Silicone straps hold flasks on a laboratory rocker's tray, and each strap's eye, 6 mm wide, hangs on a 6 mm post at the tray's edge. A brass M4 screw closes the post's end, and it needs a head that gloved fingers or a cross-head screwdriver can turn with about 150 N mm, and that keeps the eye from slipping off. The screw ends in a round collar, 7 mm in diameter and 3 mm long, knurled except for the first 0.6 mm, which seats on the post; the head must never come loose from it, though it is wiped with 70% ethanol; ten to a machine makes 15,000 a year.

The screw supplies the thread and the seat, so the head only has to grip, hold back the strap and stay on. I mould it in PA6 straight over the brass collar. The nylon flows into the knurl, and there is nothing to glue or press.

It is 12 mm across, which overlaps the strap's eye by 3 mm all round. It covers the knurled 2.4 mm of the collar and leaves 0.6 mm bare. Brass therefore seats on the post, and the plastic is not squeezed when the screw is tightened.

The turning load on the knurl is small: 150 N mm / (π x 7 x 2.4 x 3.5 mm³) = 0.8 MPa.

The head is 6.4 mm high. A cross recess, 5 mm wide and 2.2 mm deep, still leaves 1.8 mm of nylon over the collar, against 2.5 mm round it. Between the arms of the recess, though, the nylon over the collar is 4 mm thick, so the wall is uneven: the mould must be held under pressure for longer, and the top may still sink slightly there. Its outer edge is rounded to 1.5 mm.

The part in CadQuery (millimetres):

```python
"""Strap knob."""

import cadquery as cq

KNOB_D = 12
KNOB_H = 6.4
COLLAR_D = 7
COLLAR_H = 3
COLLAR_OUT = 0.6


def cross_recess(d, depth):
    cone = cq.Solid.makeCone(d / 4, d / 2, depth, pnt=cq.Vector(0, 0, -depth))
    return (
        cq.Workplane("XY")
        .rect(d + 1, d / 4.5)
        .extrude(-depth)
        .union(cq.Workplane("XY").rect(d / 4.5, d + 1).extrude(-depth))
        .intersect(cq.Workplane(obj=cone))
    )


knob = (
    cq.Workplane("XZ")
    .polyline([
        (0, COLLAR_OUT),
        (KNOB_D / 2, COLLAR_OUT),
        (KNOB_D / 2 - 0.1, COLLAR_OUT + KNOB_H),
        (0, COLLAR_OUT + KNOB_H),
    ])
    .close()
    .revolve(360, (0, 0, 0), (0, 1, 0))
    .edges(">Z")
    .fillet(1.5)
    .cut(cq.Workplane("XY").circle(COLLAR_D / 2).extrude(COLLAR_H))
    .cut(cross_recess(5, 2.2).translate((0, 0, COLLAR_OUT + KNOB_H)))
)

result = knob
```
